This is the upper shell of a robotic pool cleaner. It guides the pump's outlet and carries the lifting handle. Datum: middle of the machine at floor level; x is travel, y across, z up.

- Chassis: four 4.2 mm screws from the sides at x ±46, z 160, into bosses that end at y ±153. Behind each slot a bulkhead, 114 wide with its face at y ±142.4, rises from z 158 to 236 and shuts the slot off from the pump.
- Handle: on each side a pivot, 23 wide and 15.8 high, slides ±41 along x at z 210. Each lifts with 125 N.
- Handle locks: a thumb button on each side, 34 wide, moves between z 226.5 and 241. Its plate slides in front of the bulkhead, 142.7 to 144.8 from the middle.
- Propeller: 70 mm, blades at z 209 to 225, blowing up through an 80 mm grille with screws at (31, -32) and (-31, 32).
- Cable elbow: 23 mm neck at (0, 58), pulled up with 100 N.
- Lids close against its front and rear edges; water must not bypass them. A latch on each, 26 wide and centred on y 0, reaches 3.5 mm under the cover's edge at z 244.5 to 247.5. Trapped air must escape.
- Sun and chlorinated water.
- 20,000 a year.

Sun rules the material, so the cover is ASA, injection moulded with a 2.5 mm skin. The core forms the underside, and a slide on each side forms the pivot slot, vents and screw holes.

The slots are 108 x 16 mm, enough for the pivot's width and travel. Just above them the lock's opening cuts the wall away. There a thick sill, about 6 mm high, bridges the gap, and 3 mm webs beside it carry the 125 N past the opening. With a pivot at the end of its travel, the nearer screw takes most of that side's lift: 125 x (46 + 41) / 92 = 118 N. That is 11 MPa on the edge of its hole, which ASA bears easily.

The outlet duct is part of the cover. It tapers from 74 to 73 mm, which leaves the blades nearly 2 mm all round. Along the front and rear edges a 1.8 mm lip reaches under the lids, so little water gets round the filters; four small notches in it let the air out. At each latch the lip is also cut through, 29 mm wide. The shut latch covers most of that hole, but water can seep in through the gaps round it, about 1 mm at each side and 0.3 mm above. The cable's hole has a thickened seat, since the elbow pulls there.

The model, in CadQuery:

```python
"""Top cover."""

import math
import cadquery as cq

WALL = 2.5
SKIN_WALL = 3
DRAFT = 1
DEEP_DRAFT = 0.6
SHUT_OFF_DRAFT = 4  # of an edge along which the mould's halves shut on each other
PLAY = 0.3  # on each side of the handle lock and its button, wide enough for grit
CLEAR_D = 4.6
SMALL_BOSS_D = 7.5
SMALL_PILOT_D = 2.7
HANDLE_Z = 210
FENDER_Z = 94.5
RIM_Z, RIM_FOOT_X = 174, 104
RIM = [(88, 151, 12), (30, RIM_Z, 6)]
COVER_SCREW_X, COVER_SCREW_Z = 46, 160
COVER_Y, COVER_FOOT_Z, SHOULDER_Z = 156.3, 83, 222
CROWN_Z, EAVES_Y, EAVES_Z, TOP_X, TOP_WALL_Z = 262, 132, 249, 44, 238.5
SEAM = [(TOP_X, 280), (TOP_X + 0.7, 243, 6), (58, 232, 10), (59, 169, 8), (90, 168, 12), (113, 134, 40), (119, 106, 20), (133, 95, 5), (134.5, 70)]
LAP_DEPTH, LAP_THICK, LAP_WIDTH, LEDGE_END_Y = 4.7, 1.8, 4, 128  # the lip that the lids shut over
LAP_FLARE = 3  # the lip widens downward by so much along the seam's upright stretch
LAP = [*SEAM[:3], (SEAM[3][0] + LAP_FLARE, *SEAM[3][1:]), *SEAM[4:]]
AIR_VENT_Y, AIR_VENT_WIDTH, AIR_VENT_Z = 74, 4, 250
COVER_ARCH = [(101, 70), (86, 143, 6), (36, 152, 4), (24, 169, 10)]
POD_X, POD_Z = 56, 239
SLOT_SIZE, VENT_X, VENT_PITCH, VENT_WIDTH, VENT_Z = (108, 16), 26, 7.2, 4.2, (222, 235)
POCKET_X, POCKET_FOOT_Z, WEB_Y, SILL_Z = 54.3, 160, (146.4, 149.4), 224.5
WINDOW_X, WINDOW_Z, WINDOW_SIZE = 21, 186, (6, 3.5)
DUCT_D, DUCT_Z, GRILLE_D, GRILLE_Z, GRILLE_SCREW = 73, 204, 80, 255.5, (31, -32)
CABLE_Y = 58
ELBOW_FOOT_D = 30
ELBOW_SEAT_Z = 258.5
ELBOW_HOLE_D = 23
CLIP_Z = 255
LID_GAP = 0.2
RECESS_Z, RECESS_Y, RECESS_TOP_Y = 244.5, 30, 72
RECESS = [(RECESS_Y, RECESS_Z, 14), (RECESS_TOP_Y + 14, CROWN_Z + 8)]
LATCH_WIDTH = 26
LATCH_THICK = 3
LOCK_Y = (142.7, 144.8)
BUTTON_X = 17


def slope(length, degrees):
    return length * math.tan(math.radians(degrees))


def both(half):
    """An outline from its right half."""
    return [*half, *((-c[0], *c[1:]) for c in reversed(half) if c[0])]


def oblong(width, height, radius=0, at=(0, 0)):
    return [(at[0] + sx * width / 2, at[1] + sy * height / 2, radius) for sx, sy in ((1, -1), (1, 1), (-1, 1), (-1, -1))]


def between(x0, x1, y0, y1, radius=0):
    return oblong(x1 - x0, y1 - y0, radius, ((x0 + x1) / 2, (y0 + y1) / 2))


def sketch(corners, inset=0.0, plane="XY", offset=0.0):
    """An outline drawn on a plane, moved in all round by inset."""
    if sum(a[0] * b[1] - a[1] * b[0] for a, b in zip(corners, [*corners[1:], corners[0]])) < 0:
        corners = corners[::-1]
    points, bends = [cq.Vector(c[0], c[1], 0) for c in corners], []
    for k, corner in enumerate(corners):
        come, go = (points[k] - points[k - 1]).normalized(), (points[(k + 1) % len(points)] - points[k]).normalized()
        turn = math.atan2(come.cross(go).z, come.dot(go))
        inward = cq.Vector(0, 0, 1).cross(come + go).normalized()
        tip = points[k] + inward * (inset / math.cos(turn / 2))
        radius = max(corner[2] - math.copysign(1, turn) * inset, 0.8) if len(corner) > 2 and corner[2] else 0
        leg, rise = radius * abs(math.tan(turn / 2)), math.copysign(radius / math.cos(turn / 2) - radius, turn)
        bends.append((tip - come * leg, tip + inward * rise, tip + go * leg))
    work = cq.Workplane(plane).workplane(offset=offset).moveTo(bends[-1][2].x, bends[-1][2].y)
    for start, middle, end in bends:
        work = work.lineTo(start.x, start.y)
        if (end - start).Length > 1e-6:
            work = work.threePointArc((middle.x, middle.y), (end.x, end.y))
    return work.close()


def bar(plane, corners, reach, inset=0.0):
    """An outline extruded by reach to both sides of a plane."""
    return sketch(corners, inset, plane, -reach).extrude(2 * reach)


def pad(corners, z0, z1, draft=DRAFT, inset=0.0):
    """An outline extruded from z0 to z1. It narrows that way by its draft."""
    solid = sketch(corners, inset).extrude(abs(z1 - z0), taper=draft)
    return (solid if z1 > z0 else solid.mirror("XY")).translate((0, 0, z0))


def turned(corners):
    """An outline (radius, z) revolved about Z."""
    return sketch(corners, plane="XZ").revolve(360, (0, 0, 0), (0, 1, 0))


def post(d, z0, z1, draft=DEEP_DRAFT):
    """A round boss, or a cored hole, of diameter d at z0. It narrows toward z1 by its draft."""
    return turned([(0, z0), (d / 2, z0), (d / 2 - slope(abs(z1 - z0), draft), z1), (0, z1)])


def pilot(d, z0, z1):
    """The cored hole of a thread-forming screw, with its lead-in at z0."""
    lead = math.copysign(0.5, z1 - z0)
    return turned([(0, z0), (d / 2 + 0.5, z0), (d / 2, z0 + lead), (d / 2 - slope(abs(z1 - z0), DEEP_DRAFT), z1), (0, z1)])


def turns(body):
    """A body at front and rear."""
    return body.union(body.rotate((0, 0, 0), (0, 0, 1), 180))


def cover_y(z):
    return COVER_Y - slope(z - COVER_FOOT_Z, DEEP_DRAFT)


def rim_outline(foot):
    return both([(RIM_FOOT_X + (FENDER_Z - foot) * 0.28, foot), *RIM])


def cover_profile():
    """Across the robot: skirt, shoulder and crown."""
    return both([(cover_y(40), 40), (cover_y(SHOULDER_Z), SHOULDER_Z, 12), (EAVES_Y + 1, EAVES_Z, 6), (0, CROWN_Z + 11.5, 680)])


def grille_seat(inset, z0, z1):
    seat = post(GRILLE_D + 0.6 + 2 * inset + 2 * slope(z0 - GRILLE_Z, DRAFT), z0, z1, DRAFT)
    ear = post(11.6 + 2 * inset + 2 * slope(z0 - GRILLE_Z, DRAFT), z0, z1, DRAFT)
    return seat.union(turns(ear.translate((*GRILLE_SCREW, 0))))


def cover_body(inset=0.0):
    """The arch with its two pods, before the seam is cut."""
    pods = bar("XZ", both([(POD_X + 1, 180), (POD_X, POD_Z, 12)]), 170, inset).intersect(
        bar("YZ", both([(cover_y(170), 170), (cover_y(POD_Z), POD_Z + 0.01, 0)]), 70, inset)
    )
    return (
        bar("YZ", cover_profile(), 150, inset)
        .union(pods)
        .cut(grille_seat(inset, CROWN_Z + 2, GRILLE_Z - inset))
        .cut(post(ELBOW_FOOT_D + 1 + 2 * inset, CROWN_Z + 2, ELBOW_SEAT_Z - inset, DRAFT).translate((0, CABLE_Y, 0)))
    )


def cover_windows():
    """Slot, vents and lock opening of the near side, as the slide forms them."""
    outside, inside = COVER_Y + 1, COVER_Y - 6
    windows = pad(oblong(*SLOT_SIZE, 4, (0, HANDLE_Z)), outside, inside, 0)
    for foot, depth in ((VENT_Z[0], cover_y(VENT_Z[0]) - WALL), (SILL_Z, LOCK_Y[0] - PLAY)):
        windows = windows.union(pad(between(-BUTTON_X - PLAY, BUTTON_X + PLAY, foot, EAVES_Z), outside, depth, DEEP_DRAFT, -0.15))
    for sx in (1, -1):
        for k in range(4):
            top = VENT_Z[1] - (3.5 if k == 3 else 0)
            vent = oblong(VENT_WIDTH, top - VENT_Z[0], 1, (sx * (VENT_X + k * VENT_PITCH), (top + VENT_Z[0]) / 2))
            windows = windows.union(pad(vent, outside, inside, 0))
        windows = windows.union(pad(oblong(*WINDOW_SIZE, 0.8, (sx * WINDOW_X, WINDOW_Z)), outside, inside, 0))
        windows = windows.union(post(CLEAR_D, outside, inside, 0).translate((sx * COVER_SCREW_X, COVER_SCREW_Z, 0)))
    return windows.rotate((0, 0, 0), (1, 0, 0), 90)


def cover_frame():
    """Behind the slot of the far side: a sill and two webs bear the pivot, and two ribs tie them down and close the pocket."""
    slot_top, back, cheek = HANDLE_Z + SLOT_SIZE[1] / 2, LOCK_Y[1] + PLAY, BUTTON_X + 3.2
    frame = (
        pad(between(-cheek, cheek, back, COVER_Y), POD_Z, slot_top, DEEP_DRAFT)
        .cut(pad(between(-BUTTON_X, BUTTON_X, WEB_Y[1], WEB_Y[1] + 2), slot_top, VENT_Z[0]))
        .union(pad(between(-POCKET_X - 1, POCKET_X + 1, *WEB_Y), POD_Z, slot_top, DEEP_DRAFT))
    )
    for sx in (1, -1):
        rib = between(*sorted((sx * POCKET_X, sx * (POCKET_X + 3.4))), LOCK_Y[0], COVER_Y)
        frame = frame.union(pad(rib, POD_Z, POCKET_FOOT_Z, DEEP_DRAFT))
    return frame.cut(bar("XZ", rim_outline(FENDER_Z), COVER_Y + 1, -LID_GAP))


def under_lids(inset):
    """What lies so far under the skin of cover and lids at the seam."""
    return bar("YZ", cover_profile(), 150, inset).cut(bar("YZ", both(RECESS), 150, LAP_DEPTH - inset - SKIN_WALL - LID_GAP))


def lap_outline():
    """How far the lip reaches under the lids: beyond the seam at the sides, and as a straight ledge across the top."""
    foot, end = TOP_WALL_Z - 1, LEDGE_END_Y - 0.5
    beyond = turns(pad(between(TOP_X + LAP_WIDTH - 0.1, 80, -COVER_Y, COVER_Y), CROWN_Z, foot)).intersect(
        bar("YZ", both([(end, foot), (end + slope(CROWN_Z - foot, SHUT_OFF_DRAFT), CROWN_Z)]), 90)
    )
    return bar("XZ", both(LAP), 170, -LAP_WIDTH).cut(beyond)


def cover_lap():
    """The rim along each seam, with the lip that a lid shuts over; across the top an apron hangs from the lip."""
    outer, inner = under_lids(LAP_DEPTH), under_lids(LAP_DEPTH + LAP_THICK)
    apron = pad(between(TOP_X + LAP_WIDTH - 1.8, 80, 1 - LEDGE_END_Y, LEDGE_END_Y - 1), CROWN_Z, TOP_WALL_Z, DEEP_DRAFT)
    return (
        bar("YZ", cover_profile(), 150, 1)
        .intersect(bar("XZ", both(SEAM), 170))
        .union(outer)
        .intersect(lap_outline())
        .cut(inner.cut(turns(apron)))
        .cut(bar("XZ", both(SEAM), 170, WALL))
        .cut(cq.Workplane().box(400, 400, 2 * (FENDER_Z + LID_GAP)))
    )


def air_vents():
    """The air under cover and lids leaves here as the robot sinks."""
    vent = pad(oblong(9, AIR_VENT_WIDTH), CROWN_Z, AIR_VENT_Z, SHUT_OFF_DRAFT, -0.2).val()
    return cq.Workplane().rarray(2 * TOP_X + 3, 2 * AIR_VENT_Y, 2, 2).eachpoint(lambda place: vent.moved(place))


def latch_notches():
    """The core rises through the lip, under the rim that a latch hooks."""
    notch = between(DUCT_D / 2 + WALL + 1, TOP_X + 1.4, -LATCH_WIDTH / 2 - 1.7, LATCH_WIDTH / 2 + 1.7)
    return turns(pad(notch, TOP_WALL_Z - 1, RECESS_Z + LATCH_THICK + 0.3, SHUT_OFF_DRAFT))


cover = (
    cover_body()
    .intersect(bar("XZ", both(SEAM), 170))
    .cut(cover_body(WALL).cut(turns(cover_frame())))
    .union(cover_lap())
    .cut(cq.Workplane().box(400, 400, 2 * COVER_FOOT_Z))
    .cut(bar("XZ", both(COVER_ARCH), 170))
    .cut(turns(cover_windows()))
)

# Outlet duct, grille bosses and the seat of the cable's clip
latch_room = between(DUCT_D / 2 + WALL + 1, TOP_X + 5, -LATCH_WIDTH / 2 - 1, LATCH_WIDTH / 2 + 1)
cover = (
    cover.union(post(DUCT_D + 2 * WALL + 1.2, GRILLE_Z - 1, DUCT_Z))
    .cut(post(DUCT_D + 1, DUCT_Z, GRILLE_Z, 0.55))
    .union(turns(post(SMALL_BOSS_D, GRILLE_Z - 1, GRILLE_Z - 14).translate((*GRILLE_SCREW, 0))))
    .cut(turns(pilot(SMALL_PILOT_D, GRILLE_Z, GRILLE_Z - 12).translate((*GRILLE_SCREW, 0))))
    .cut(turns(pad(latch_room, RECESS_Z - SKIN_WALL - LID_GAP, RECESS_Z + LATCH_THICK + 0.3)))
    .cut(latch_notches())
    .cut(air_vents())
    .union(post(ELBOW_FOOT_D + 3, ELBOW_SEAT_Z - 1.5, CLIP_Z, 3).translate((0, CABLE_Y, 0)))
    .cut(post(ELBOW_HOLE_D, CLIP_Z, CROWN_Z, 0).translate((0, CABLE_Y, 0)))
)

result = cover
```
